We need the strip that carries a guide rail and a gear rack on top of a welded track beam. Take the rail's centreline as datum, positive towards the rack.

- Beam: 4,080 mm long, top 160 mm wide, centred at +5. Two strips lie end to end on it.
- Rail: 53 mm wide, M14 screws every 120 mm.
- Rack: 40 x 40 mm, its back at +72 and its teeth facing away from the rail. M10 screws at +87, every 340 mm.
- End stops: four M16 on a 100 mm square about the rail line, centred 90 mm to one side of the strip's middle or 945 mm to the other. All strips are to be alike.

A guide block presses with up to 20 kN and lifts with 6 kN. The rack takes 11.9 kN lengthwise. Rail and rack must stay parallel after welding. 800 a year.

Rail and rack have to be parallel although the strip is welded down, so accuracy must come after the weld. I use S355 flat bar, 2,040 x 180 x 25 mm, and mill the seats once the frame is welded and stress-relieved.

Two seats, each 5 mm deep, leave a rib 45.5 mm wide between them. The rail is pushed against one side of the rib and the rack against the other, so one piece of metal sets their distance. The rail seat is 56 mm wide, 3 mm more than the rail. The rack seat runs out to the edge and supports 28 mm of the rack; the toothed side overhangs.

Under the seats 20 mm remain, so the M14 and M10 threads go right through at full depth. The M16 holes for the stops lie in the rib and the outer strip, where the bar keeps its 25 mm. Every strip has both sets, and some stay empty.

The part in build123d (millimetres):

```python
"""Rack bed. The origin is in the middle of its underside; the rail's centreline lies at y = -10, and the rack toward +y."""

from collections import namedtuple
from functools import cache
from math import acos, sin, tan
from build123d import *

WAYS = {"+X": Vector(1, 0, 0), "-X": Vector(-1, 0, 0), "+Y": Vector(0, 1, 0),
        "-Y": Vector(0, -1, 0), "+Z": Vector(0, 0, 1), "-Z": Vector(0, 0, -1)}
FINE = {18: 1, 22: 1.5, 25: 1.5, 30: 2}  # fine pitches
PITCH = {4: 0.7, 5: 0.8, 6: 1, 8: 1.25, 10: 1.5, 12: 1.75, 14: 2, 16: 2, 20: 2.5, 24: 3} | FINE  # ISO 261
Holes = namedtuple("Holes", "points way d depth thread sink ream", defaults=(0, None, False))
Seat = namedtuple("Seat", "at way d height void fit chamfered", defaults=(0, False, True))  # round, from its floor up; void: as cored
Mouth = namedtuple("Mouth", "at way d lead")  # the chamfer where a bore meets a face
Backface = namedtuple("Backface", "at way d rim height")  # the back of a flange, from d out to its rim
Land = namedtuple("Land", "at way corners height free past", defaults=(False, 0))  # a milled flat; free: open all round
Gear = namedtuple("Gear", "module teeth start end")


def spot(axis, level, u=0, v=0):
    """A point at a level along an axis; u and v are the other two coordinates, in the order x, y, z."""
    return {"X": (level, u, v), "Y": (u, level, v), "Z": (u, v, level)}[axis[-1]]


def grid(us, vs, about=(0, 0)):
    return [(about[0] + u, about[1] + v) for u in us for v in vs]


def row(count, pitch, middle=0):
    return [middle + pitch * (k - (count - 1) / 2) for k in range(count)]


def oblong(u0, u1, v0, v1, radius=0):
    return [(u, v, radius) if radius else (u, v) for u, v in ((u0, v0), (u1, v0), (u1, v1), (u0, v1))]


def centred(width, height, radius=0, about=(0, 0)):
    return oblong(about[0] - width / 2, about[0] + width / 2, about[1] - height / 2, about[1] + height / 2, radius)


def tapped(pattern, way, level, size, length):
    """Tapped holes, drilled three pitches deeper than their thread."""
    return Holes([spot(way, level, *p) for p in pattern], way, size, length + 3 * PITCH[size], length)


def lead_in(seat):
    """The chamfer at the mouth of a seat that something fits into."""
    return SEAT_LEAD * (1 if seat.height > 8 else 0.5) if seat.fit and seat.chamfered else 0


SEAT_LEAD = 1
LAND_R = 9
RACK_MODULE = 4
RACK_W = 40
BED_L = 2040
TRACK_MID = -2030
BED_W, BED_T, BED_LAND, BED_Y = 180, 20, 25, 365  # thickness at the milled seats, and as rolled beside them
RAIL_Y = 375
RAIL_W = 53
RAIL_PITCH = 120
TRACK_PINION = Gear(RACK_MODULE, 21, 0, 42)
DRIVE_AT = (-745, -225)
RACK_Y = DRIVE_AT[1] - RACK_MODULE * TRACK_PINION.teeth / 2  # pitch line
RACK_SCREWS = grid(row(6, BED_L / 6), [-21])  # on each bed
TRAVEL = (-4050, 1400)  # from buffer to buffer
STOP_L = 150
STOP_SCREWS = grid(row(2, 100), row(2, 100))
BUFFER_L = 80
CARRIAGE_X = (-975, 420)
STOPS_X = [end + travel + side * (BUFFER_L + STOP_L / 2) for end, travel, side in zip(CARRIAGE_X, TRAVEL, (-1, 1))]


def on_beds(side, places, y, pattern):
    """The holes for a piece at each end of the near (1) or far (-1) side. Its four beds are alike, so some sets stay empty."""
    return [(side * (x - middle) + u, BED_Y - y + v) for x, middle in zip(places, row(2, 3 * BED_L, TRACK_MID)) for u, v in pattern]


def bed_cuts(side, m10):
    """The rib left between the two seats is the datum: the rail is pushed against one side of it, the rack against the other."""
    rail, end = BED_Y - RAIL_Y, BED_L / 2 + 20
    seats = {"rail seat": (rail - RAIL_W / 2 - 3, rail + RAIL_W / 2), "inner seat": (BED_Y + RACK_Y + RACK_MODULE - RACK_W, BED_W / 2 + 3)}
    return {**{name: Land((0, 0, BED_T), "+Z", oblong(-end, end, *sides, LAND_R), BED_LAND - BED_T) for name, sides in seats.items()},
            "rail": tapped(grid(row(BED_L // RAIL_PITCH, RAIL_PITCH), [rail]), "+Z", BED_T, 14, BED_T + 4), "inner": tapped(m10, "+Z", BED_T, 10, BED_T + 4),
            "stops": tapped(on_beds(side, STOPS_X, RAIL_Y, STOP_SCREWS), "+Z", BED_LAND, 16, BED_LAND + 4)}


RACK_BED_CUTS = bed_cuts(1, [(x, BED_Y + RACK_Y + y) for x, y in RACK_SCREWS])
CUT = Mode.SUBTRACT


def plane_at(axis, level):
    """The sketch plane across an axis, with the coordinates that spot() takes."""
    return {"X": Plane.YZ.offset(level), "Y": Plane.XZ.offset(-level), "Z": Plane.XY.offset(level)}[axis[-1]]


def outline(corners):
    """A face through corners (u, v) or (u, v, radius)."""
    points, edges, turns = [Vector(*c[:2]) for c in corners], [], []
    for k, (corner, here) in enumerate(zip(corners, points)):
        if len(corner) < 3:
            turns.append((here, None, here))
            continue
        back, on = (points[k - 1] - here).normalized(), (points[(k + 1) % len(points)] - here).normalized()
        half = acos(back.dot(on)) / 2
        leg, rise = corner[2] / tan(half), corner[2] / sin(half) - corner[2]
        turns.append((here + back * leg, here + (back + on).normalized() * rise, here + on * leg))
    for (first, crown, last), (following, _, _) in zip(turns, turns[1:] + turns[:1]):
        if crown is not None:
            edges.append(Edge.make_three_point_arc(first, crown, last))
        if (following - last).length > 1e-6:
            edges.append(Edge.make_line(last, following))
    return Face(Wire(edges))


def pad(corners, axis, start, end, mode=Mode.ADD, edge=0, place=Location()):
    """Extrudes an outline along an axis; edge rounds both of its ends."""
    with BuildPart() as feature:
        extrude(plane_at(axis, start) * outline(corners), end - start, dir=WAYS["+" + axis])
        if edge:
            ends = feature.faces().sort_by(getattr(Axis, axis))
            fillet(ends[0].edges() + ends[-1].edges(), edge)
    add(place * feature.part, mode=mode)


def listed(cuts):
    return list(cuts.values()) if isinstance(cuts, dict) else cuts if isinstance(cuts, list) else [cuts]


def outward(way):
    return WAYS[way] if isinstance(way, str) else Vector(way)


def hole_profile(holes):
    r = holes.d / 2
    mouth = [(holes.sink[0] / 2, 1), (holes.sink[0] / 2, -holes.sink[1]), (r, -holes.sink[1])] if holes.sink else [(r, 1)]
    if holes.thread:
        core = r - PITCH[holes.d] / 2
        return [(0, 1), *mouth, (r, -holes.thread), (core, -holes.thread), (core, -holes.depth), (0, -holes.depth - 0.6 * core)]
    if holes.ream:
        mouth, r = [*mouth, (r, -holes.depth), (r - 0.25, -holes.depth)], r - 0.25
    return [(0, 1), *mouth, (r, -holes.depth - 0.5), (0, -holes.depth - 0.5 - 0.6 * r)]


def round_profile(cut):
    r = cut.d / 2
    if isinstance(cut, Backface):
        return oblong(r, cut.rim / 2 + 1, 0, cut.height + 0.5)
    if isinstance(cut, Mouth):
        return [(r - 0.5, -cut.lead - 0.5), (r + cut.lead + 0.5, 0.5), (r - 0.5, 0.5)]
    if isinstance(cut, Seat) and lead_in(cut):
        return [(0, 0), (r, 0), (r, cut.height - lead_in(cut)), (r + lead_in(cut) + 0.5, cut.height + 0.5), (0, cut.height + 0.5)]
    return oblong(0, r, 0, cut.height + 0.5 * isinstance(cut, Seat))


def machine(cuts):
    """Cuts seats, chamfers, grooves, faces and hole patterns."""
    tools = []
    for cut in listed(cuts):
        way = outward(cut.way)
        if isinstance(cut, Holes):
            drill = Solid.revolve(Plane.XZ * outline(hole_profile(cut)), 360, Axis.Z)
            tools += [Plane(p, z_dir=way).location * drill for p in cut.points]
        elif not isinstance(cut, Land):
            tools.append(Plane(cut.at, z_dir=way).location * Solid.revolve(Plane.XZ * outline(round_profile(cut)), 360, Axis.Z))
        else:
            flat = Face(outline(cut.corners).outer_wire().offset_2d(cut.past)) if cut.past else outline(cut.corners)
            tools.append(Solid.extrude(Pos(cut.at) * (plane_at(cut.way, 0) * flat), way * (cut.height + 0.5)))
    if tools:
        add(tools, mode=CUT)


def rail_bed(cuts):
    with BuildPart() as bed:
        pad(centred(BED_L, BED_W), "Z", 0, BED_LAND)
        machine(cuts)
    return bed.part


@cache
def make_rack_bed():
    return rail_bed(RACK_BED_CUTS)


result = make_rack_bed()
```
